Job: the body that nods between the cheeks of a robot wrist and holds the tool's reducer. Axes cross at the origin; y is the nodding axis, x points to the tool.

It is driven at y = −48 by a reducer output with a 124 mm spigot, twelve M10 screws at radius 50 and two dowels. On the other side it rides on a 75 × 95 × 10 mm bearing at y = 34 to 44, with a seal outside it. The cheeks stand at y = ±56.

The tool's reducer has its flange face at x = 162, a 152 mm body reaching back to x = 136, and twelve M8 screws and two 8 mm dowels at radius 86.5. Its input shaft runs in a 75 × 16 mm bearing at x = 62 to 78. Small mitre gears mesh at the origin, in oil.

At each end of travel the nose must meet a flat buffer at x = 148, 98 mm from the tool axis, with 24 kN. Either drive peaks at 2 kN m. For zeroing, a feeler on the fork finds a notch in the nose at x = 151, y = −98, and a gauge holder for the tool's axis sits on a pad at y = 112, with two M5 screws at x = 140 and 153. Keep it light; 400 a year.

Everything here hangs at the end of the arm, so the housing is A356, sand-cast round a single core that forms the gear room and the way to the tool's reducer.

Between the cheeks it is 104 mm wide, which leaves 4 mm to each cheek. The nose is a short cylinder of 98 mm radius. That meets each buffer parallel to its face and leaves a 22 mm wall round the reducer's body, with the M8 screws near its middle.

The drive side takes 2000 / 0.05 / 12 = 3.3 kN at each M10 screw. Threads 24.5 mm deep suit the soft metal, and dowels share the torque. Bosses inside close the threads against the oil, and a way is cleared between them for the mitre gear. The dowel hole at x = 53 needs a boss too: without one its tip would end 1.6 mm from the raw core way, and a shifted core could open it to the oil. A 16 mm boss there reaches y = −29 and leaves at least 5 mm.

The drive side is milled first, then the bearing side and last the nose, each before its own seats, so that bearing and reducer seats are cut from machined faces. A taper plug gives access to the oil.

The part in build123d (millimetres):

```python
"""Swing housing."""

import math
from bisect import bisect
from collections import namedtuple
from functools import cache
from itertools import accumulate, count
from types import SimpleNamespace as Sizes
from build123d import *

FLANGE_X = 230
PITCH = {4: 0.7, 5: 0.8, 6: 1, 8: 1.25, 10: 1.5, 12: 1.75, 16: 2, 20: 2.5, 24: 3}
STOCK = 4
LEAD_IN = 0.8
TIGHT = 0.012
CENTRE = [(0, 0)]


def at_x(x, way=1, y=0, z=0):
    """A plane square to X that faces `way`; its first axis is Y."""
    return Plane((x, y, z), (0, 1, 0), (way, 0, 0))


def at_y(y, way=1, x=0, z=0):
    """A plane square to Y that faces `way`; its first axis is X."""
    return Plane((x, y, z), (1, 0, 0), (0, way, 0))


def at_z(z, way=1, x=0, y=0):
    """A plane square to Z that faces `way`; its first axis is X."""
    return Plane((x, y, z), (1, 0, 0), (0, 0, way))


def polar(r, angle, about=(0, 0)):
    return about[0] + r * math.cos(math.radians(angle)), about[1] + r * math.sin(math.radians(angle))


def ring(r, count, start=0):
    return [polar(r, start + 360 * k / count) for k in range(count)]


def rod(plane, d, z0, z1, d1=None):
    """A cylinder, or a cone that ends at d1, along the plane's normal."""
    if d1 is None:
        return Solid.make_cylinder(d / 2, z1 - z0, plane.offset(z0))
    return Solid.make_cone(d / 2, d1 / 2, z1 - z0, plane.offset(z0))


def spun(profile, plane=Plane.XY, blend=0):
    """An (r, z) outline revolved about the plane's normal, its corners rounded by `blend`."""
    face = Face(Wire.make_polygon([(r, 0, z) for r, z in profile]))
    if blend:
        face = face.fillet_2d(blend, [v for v in face.vertices() if v.X > 0.1])
    return plane * Solid.revolve(face, 360, Axis.Z)


def rounded_rectangle(w, h, r):
    """With r half of the lesser side, a slot."""
    centres = [(i * (w / 2 - r), j * (h / 2 - r)) for i, j in ((1, 1), (-1, 1), (-1, -1), (1, -1))]
    arcs = [Edge.make_three_point_arc(*(polar(r, 90 * k + a, centre) for a in (0, 45, 90))) for k, centre in enumerate(centres)]
    return Wire(arcs + [Edge.make_line(a @ 1, b @ 0) for a, b in zip(arcs, arcs[1:] + arcs[:1]) if (a @ 1 - b @ 0).length > 1e-6])


def pad(plane, w, h, r, z0, z1, draft=2):
    """A rounded rectangle that is w x h at z1 and widens toward z0 by the draft."""
    grow = abs(z1 - z0) * math.tan(math.radians(draft))
    return Solid.make_loft([plane.offset(z) * rounded_rectangle(w + 2 * g, h + 2 * g, r + g) for g, z in ((grow, z0), (0, z1))], True)


Cut = namedtuple("Cut", "kind name plane spots size depth above inner", defaults=(0, 0))


def faced(name, plane, d, inner=0, above=STOCK + 1, spots=CENTRE):
    """A round face on the plane; inside `inner` there is no metal."""
    return Cut("face", name, plane, spots, d, 0, above, inner)


def bored(name, plane, d, depth, inner=0, spots=CENTRE):
    """A seat, H7, with its lead-in."""
    return Cut("seat", name, plane, spots, d, depth, 0, inner)


def pocket(name, plane, d, depth, inner=0, above=0, spots=CENTRE):
    return Cut("pocket", name, plane, spots, d, depth, above, inner)


def spotfaced(name, plane, spots, d, depth=0, above=0):
    return Cut("spotface", name, plane, spots, d, depth, above)


def drilled(name, plane, spots, d, depth, above=0, point=0):
    return Cut("drill", name, plane, spots, d, depth, above, point)


def reamed(name, plane, spots, d, depth):
    return Cut("ream", name, plane, spots, d, depth)


def tapped(name, plane, spots, m, depth, pitch=0):
    return Cut("tap", name, plane, spots, m, depth, 0, pitch or PITCH[m])


def pilot_hole(cut):
    """Diameter and full depth of the drill that goes before a tap or a reamer."""
    if cut.kind == "tap":
        return round(cut.size - cut.inner + 0.01, 1), cut.depth + 2 * cut.inner
    return (cut.size - 0.15, cut.depth + 1) if cut.kind == "ream" else (cut.size, cut.depth)


def cutter(cut):
    """What one feature takes away, at the origin."""
    top = cut.above + 0.2
    if cut.kind == "flat":
        return Solid.extrude(Face(rounded_rectangle(*cut.size, cut.inner)), (0, 0, top))
    r = cut.size / 2
    if cut.kind == "groove":
        return rod(Plane.XY, cut.size, -cut.depth, 0)
    wall = [(r + LEAD_IN + top, top), (r, -LEAD_IN)] if cut.kind == "seat" else [(r, top)]
    if cut.kind in ("drill", "tap", "ream"):
        d, deep = pilot_hole(cut)
        step = [(r, -cut.depth), (d / 2, -cut.depth)] if cut.kind != "drill" else []
        point = cut.kind == "drill" and cut.inner or 140
        return spun([(0, top), *wall, *step, (d / 2, -deep), (0, -deep - d / 2 / math.tan(math.radians(point / 2)))])
    return spun([(0, top), *wall, (r, -cut.depth), (0, -cut.depth)])


def machine(cuts):
    """Takes the features, one after another, from the part being built."""
    for cut in cuts:
        tool = cutter(cut)
        add([cut.plane.location * Pos(*spot) * tool for spot in cut.spots], mode=Mode.SUBTRACT)


def named(cuts):
    return {cut.name: cut for cut in cuts}


def section(x, y0, y1, half, n):
    """The outline across X: y0 to y1 along the parting, `half` to each side of it, with draft. n: 2 an ellipse, 6 nearly square."""
    y, wide, edges = (y0 + y1) / 2, (y1 - y0) / 2, []
    for high in (half, -half):
        lean = 0.035 * half * min(n - 2, 1)
        turns = [k * math.pi / 400 for k in range(401)]
        rise = [math.sin(t) ** (2 / n) if 0 < k < 400 else 0 for k, t in enumerate(turns)]
        fine = [Vector(x, y + (wide - lean * r) * math.copysign(abs(math.cos(t)) ** (2 / n), math.cos(t)), high * r) for t, r in zip(turns, rise)]
        run = [0, *accumulate((b - a).length for a, b in zip(fine, fine[1:]))]
        spots = [(bisect(run, s := run[-1] * k / 12) - 1, s) for k in range(1, 12)]
        points = [fine[0], *(fine[i] + (fine[i + 1] - fine[i]) * ((s - run[i]) / (run[i + 1] - run[i])) for i, s in spots), fine[-1]]
        ways = [Vector(0, -lean, way * high).normalized() * (run[-1] / 12) for way in (1, -1)]
        edges.append(Edge.make_spline(points, ways, parameters=list(range(13)), scale=False))
    return Wire(edges)


def even(rows, count):
    """Rows at even steps, on curves that pass through the given ones and never overshoot them."""
    steps = [b[0] - a[0] for a, b in zip(rows, rows[1:])]
    rates = [[(v - u) / h for u, v in zip(a, b)] for a, b, h in zip(rows, rows[1:], steps)]
    slopes = [rates[0], *([2 * p * q / (p + q) if p * q > 0 else 0 for p, q in zip(a, b)] for a, b in zip(rates, rates[1:])), rates[-1]]
    out = []
    for i in range(count):
        s, k = i * sum(steps) / (count - 1), 0
        while k < len(steps) - 1 and s > steps[k]:
            s, k = s - steps[k], k + 1
        t, h = s / steps[k], steps[k]
        out.append([(1 + 2 * t) * (1 - t) ** 2 * a + t * (1 - t) ** 2 * h * p + t * t * (3 - 2 * t) * b + t * t * (t - 1) * h * q
                    for a, b, p, q in zip(rows[k], rows[k + 1], slopes[k], slopes[k + 1])])
    return out


def body(rows, wall=0, at=Plane.XY):
    """A smooth solid along X through rows (x, y0, y1, half, n); with a wall, the room inside it."""
    return Solid.make_loft([at * section(x, y0 + wall, y1 - wall, half - wall, n) for x, y0, y1, half, n in even(rows, 16)])


CYCLO = Sizes(carrier=124, body=152, flange=192, flange_z=(26, 42), case_z=6, length=68, sleeve=54, bore=40, seal=55, ratio=139,
              case_holes=ring(86.5, 12, 15), through=[polar(50, side * a) for side in (1, -1) for a in range(30, 151, 24)], tapped=ring(39, 12),
              case_dowels=ring(86.5, 2), output_dowels=ring(53, 2))
WRIST_DOWEL, CARRIER_THREAD = (8, 20), 24.5  # screws go 2.2 diameters or more into the wrist's aluminium
PLUG_M, PLUG_PITCH = 16, 1.5  # oil plugs DIN 908 and DIN 906
GAUGE_GAP = 22


def dowel_seats(name, plane, spots):
    return reamed(name + " dowels", plane, spots, WRIST_DOWEL[0], WRIST_DOWEL[1] / 2 + 1)


def oil_port(name, plane, depth, above=6):
    """A port on a raw boss, with nothing above it, takes a taper plug, which seals in its thread."""
    return [spotfaced(name + " face", plane, CENTRE, 26, above=above)] * bool(above) + [drilled(name + " way", plane, CENTRE, 10, depth), tapped(name, plane, CENTRE, PLUG_M, 15, PLUG_PITCH)]


def gauge_notch(name, plane, point=0):
    """The conical reference notch, which lies under the zeroing feeler when the axis stands at zero."""
    return drilled(name, plane, CENTRE, 6, 0.3, point=point)


def turned_by(plane, angle):
    return Plane(plane.location * Rot(0, 0, angle))


UPRIGHT = Plane((0, 0, 0), (1, 0, 0), (0, -1, 0))  # rows give z along the parting, y across it
SWING_HALF = 52
A5_FACE = -48
HOLDER_SIZE = (20, 10, 86)
HOLDER_SCREWS = [(54, 0), (67, 0)]
A5_GAUGE_X = 151
A6_FACE = FLANGE_X - 26
NOSE_X, NOSE_R, A6_BEARING_X = A6_FACE - CYCLO.flange_z[1], 98, 62
NOSE = [(0, 112), (46, 112), (82, 128), (NOSE_R, 140), (NOSE_R, NOSE_X + STOCK), (0, NOSE_X + STOCK)]


def holder_pad(plane):
    return pad(Plane(plane.location * Pos(sum(x for x, _ in HOLDER_SCREWS) / 2, 0)), 25, 20, 4, -22, 0, 3)


FLANGE_D = 200
A6_GAUGE_X = 207
TRUNNION_SEAT = 95
TRUNNION_DEPTH = 18
SWING_PORT, A6_HOLDER = at_z(-86, -1, 10), turned_by(at_y(FLANGE_D / 2 + GAUGE_GAP - HOLDER_SIZE[1], 1, A6_GAUGE_X), 180)
SWING_CUTS = named([
    faced("A5 side", at_y(-SWING_HALF, -1), 164),
    bored("carrier seat", at_y(-SWING_HALF, -1), CYCLO.carrier, SWING_HALF + A5_FACE),
    tapped("carrier screws", at_y(A5_FACE, -1), CYCLO.through, 10, CARRIER_THREAD), dowel_seats("carrier", at_y(A5_FACE, -1), CYCLO.output_dowels),
    faced("A6 side", at_y(SWING_HALF), 164, 80),
    bored("trunnion bearing seat", at_y(SWING_HALF), TRUNNION_SEAT - TIGHT, TRUNNION_DEPTH, 78),
    pocket("bearing relief", at_y(SWING_HALF - TRUNNION_DEPTH), TRUNNION_SEAT - 5, 2, 70),
    faced("nose", at_x(NOSE_X), 2 * NOSE_R + 10, 130),
    bored("reducer seat", at_x(NOSE_X), CYCLO.body, 28, 62),
    bored("bearing seat", at_x(NOSE_X - 28), 75 - TIGHT, NOSE_X - 28 - A6_BEARING_X, 50),
    tapped("case screws", at_x(NOSE_X), CYCLO.case_holes, 8, 21), dowel_seats("case", at_x(NOSE_X), CYCLO.case_dowels),
    gauge_notch("A5 notch", at_y(-NOSE_R, -1, A5_GAUGE_X)), tapped("A6 holder", A6_HOLDER, HOLDER_SCREWS, 5, 12), *oil_port("taper plug", SWING_PORT, 30, 0)])


@cache
def swing_skin():
    half = SWING_HALF + STOCK
    with BuildPart() as skin:
        add(spun([(0, -half), (76, -half), (82, -30), (83, 0), (82, 30), (76, half), (0, half)], at_y(0)))
        add(body([(-10, -79, 79, SWING_HALF - 2, 4), (60, -86, 86, SWING_HALF - 2, 3.5), (146, -94, 94, SWING_HALF - 2, 2.6)], at=UPRIGHT))
        add(spun(NOSE, at_x(0)))
        add([rod(SWING_PORT, 32, -16, 0, 28), holder_pad(A6_HOLDER)])
    return skin.part


@cache
def swing_room():
    with BuildPart() as room:
        add(spun([(0, -28), (64, -28), (64, 25), (42, 28), (42, 80), (0, 80)], at_y(0)))
        add(spun([(0, 20), (33, 20), (33, NOSE_X - 24), (72, NOSE_X - 24), (72, NOSE_X + 8), (0, NOSE_X + 8)], at_x(0)))
        add([rod(Plane(at_y(A5_FACE, -1).location * Pos(*spot)), 20, -CARRIER_THREAD - 8.5, -10) for spot in CYCLO.through], mode=Mode.SUBTRACT)
        add(rod(at_y(A5_FACE, 1, *CYCLO.output_dowels[0]), 16, 10, 19), mode=Mode.SUBTRACT)  # a boss keeps the dowel hole beside the core way blind
        add(rod(at_x(0), 52, 0, A6_BEARING_X))  # the mitre gear passes between the bosses
    return room.part


with BuildPart() as swing:
    add(swing_skin())
    add(swing_room(), mode=Mode.SUBTRACT)
    machine(SWING_CUTS.values())

result = swing.part
```
